- Bearing for a gimbal 0.3 m long in a wooden game: it turns on a steel pin by ±6°, back and forth, for hours, without oil.
- Datum: the face of the 7 mm pine strip that holds it; plus is toward the pin's strip, whose face is at +3.5 mm.
- Seat in the pine: 8 mm across, 5 mm deep in one place and right through in the others.
- Pin: shoulder at +3.2, journal 4.95 mm across to -1.4, then a 4.6 mm nose to -4.4.
- At two of the four places a spring washer fills +2.6 to +3.2. A screw with a 6.9 mm flange and a head 1.65 mm high sits on the pin's end; it must stay inside the strip, and clamps the bush with 18 N.
- Side load: up to 50 N, from a hand on the board.
- 80 a year.

Dry, slow, reversing motion on steel calls for acetal, and the round shape for turning from rod.

The flange is 10 mm across and 2.6 mm thick. It fills the gap up to the washer, so the bush is also the spacer between the strips. The body is 4.4 mm long and ends level with the pin. The screw's flange can then clamp it, and 2.6 mm of the through seat is left for the 1.65 mm head.

The bore is 5 mm, which gives 0.05 mm of play. About 3.4 mm of the journal bears in it, so 50 N makes 50/(4.95 × 3.4) = 3 MPa, light for acetal. Both ends are countersunk by 0.3 mm to lead the pin in.

The body is 0.08 mm over the seat's size and knurled to grip. The pine is the weak side: a full 50 N gives it a peak of nearly 7 MPa, and the seat may dent. The blind seat leaves no room for a much longer body.

The model, in OpenSCAD:

```openscad
// Pivot bush.

$fn = 96;

GAP = 3.5;                      // between the bush's strip and the pin's
PIN_PROUD = 0.3;
PIVOT_BORE = 5;
PIVOT_SEAT = 8;
PIVOT_BUSH_L = 4.4;
CURVED_H = 0.6;
SPACER_D = 10;
SPACER_T = GAP - PIN_PROUD - CURVED_H;
BUSH_PRESS = 0.08;              // the body is knurled, to grip in pine
LEAD_IN = 0.3;

module bush(seat, length, flange_d, flange_t, bore) {
    body_r = (seat + BUSH_PRESS) / 2;
    flange_r = flange_d / 2;
    bore_r = bore / 2;

    rotate_extrude()
        polygon([
            [bore_r + LEAD_IN, -length],
            [body_r - LEAD_IN, -length],
            [body_r, -length + LEAD_IN],
            [body_r, 0],
            [flange_r, 0],
            [flange_r, flange_t],
            [bore_r + LEAD_IN, flange_t],
            [bore_r, flange_t - LEAD_IN],
            [bore_r, -length + LEAD_IN]
        ]);
}

bush(seat = PIVOT_SEAT, length = PIVOT_BUSH_L,
     flange_d = SPACER_D, flange_t = SPACER_T, bore = PIVOT_BORE);
```
